Please design the fitting through which a bench vacuum pump draws its air. It stands in an 8.4 mm hole in a 1.2 mm steel bracket. A 1.2 mm rear panel lies against the bracket's outer face and has a 16 mm hole on the same axis; the panel must lift off over the fitting.

Outside, the customer's hose has a 6 to 7 mm bore. Inside, the hose is 10 mm outside and 6 mm bore. Both are pushed on by hand, the outer one with up to 100 N, and the outer one may be tugged sideways with 20 N. The flow is 10 L/min of air and water vapour, down to 75 kPa below atmosphere. Yearly need: 3,000.

The fitting passes through a sheet and takes a hose at each end, so I turn it from 12 mm hexagon bar in C360 brass, which resists damp air. The hexagon is 4.5 mm thick. It takes the 100 N push on the bracket, stands 3.3 mm proud of the panel for a spanner, and clears the 16 mm hole.

An M8 x 1 shank, 9 mm long, has room for the sheet, a 1.6 mm washer and a 4 mm nut. Its thread starts 1.5 mm from the hexagon, and the washer covers the run-out.

The outer barb is 15 mm long, with three 8 mm teeth on a 7 mm root, so even a 7 mm hose is stretched. From the first tooth it tapers to 5.8 mm at the tip, so a 6 mm hose starts by hand; a tip as wide as the root would be 1 mm wider than that hose, which would have nothing to start on. The taper leaves a 0.9 mm wall round the bore. The inner one has the same tip and two 6.8 mm teeth. The nut must pass over them, and an M8 x 1 nut's bore may be as small as 6.92 mm, so 7 mm teeth could stop it by 0.08 mm. At 6.8 mm they clear it by 0.12 mm and still stretch the 6 mm hose by 13%. A 4 mm bore runs right through. A 20 N side pull at the tip gives 20 x 21 / 27 = 16 MPa in the threaded shank.

The model, in CadQuery:

```python
"""Inlet barb. Hexagon and outer barb under z = 0; M8 x 1 shank and inner barb above."""

from math import cos, radians, tan
import cadquery as cq

INLET_BARB = (7, 8, 15, 3)  # 8 mm barb for vacuum hose of 6 to 7 bore
MAIN_BARB = (6.1, 6.8, 10, 2)  # passes through the M8 x 1 nut, whose bore may be 6.92
BARB_TIP = 5.8  # enters a hose of 6 bore
BULKHEAD_AF, BULKHEAD_HEX, BULKHEAD_D, BULKHEAD_L, BULKHEAD_BORE = 12, 4.5, 8, 9, 4  # M8 x 1


def turned(points):
    """A profile of (radius, z) points, revolved about z."""
    return cq.Workplane("XZ").polyline(points).close().revolve(360, (0, 0, 0), (0, 1, 0))


def hexagon(af, z0, z1):
    """A hexagon with its corners turned off at 30 degrees."""
    drop = af / 4 * tan(radians(30)) / 2
    face, beyond = af / 2 - 0.2, af / 2 - 0.2 + af / 8
    return (
        cq.Workplane("XY", origin=(0, 0, z0))
        .polygon(6, af / cos(radians(30)))
        .extrude(z1 - z0)
        .intersect(turned([(0, z0), (face, z0), (beyond, z0 + drop), (beyond, z1 - drop), (face, z1), (0, z1)]))
    )


def barb_points(barb, z):
    """A barb that stands on z, from its tip down. The backs of the teeth slope at 45 degrees."""
    root, crest, length, teeth = barb
    pitch, back = length / (teeth + 0.5), (crest - root) / 2
    points = [(BARB_TIP / 2, z + length)]
    for k in range(1, teeth + 1):
        points += [(crest / 2, z + length - k * pitch + back), (root / 2, z + length - k * pitch)]
    return points + [(root / 2, z)]


def hose_barb(barb, z):
    return turned([(0, z + barb[2]), *barb_points(barb, z), (0, z)])


shank = cq.Workplane("XY").circle(BULKHEAD_D / 2).extrude(BULKHEAD_L).faces(">Z").edges().chamfer(0.7)

inlet = (
    hexagon(BULKHEAD_AF, -BULKHEAD_HEX, 0)
    .union(shank)
    .union(hose_barb(MAIN_BARB, BULKHEAD_L))
    .union(hose_barb(INLET_BARB, BULKHEAD_HEX).rotate((0, 0, 0), (1, 0, 0), 180))
    .faces(">Z")
    .workplane()
    .hole(BULKHEAD_BORE)
)

result = inlet
```
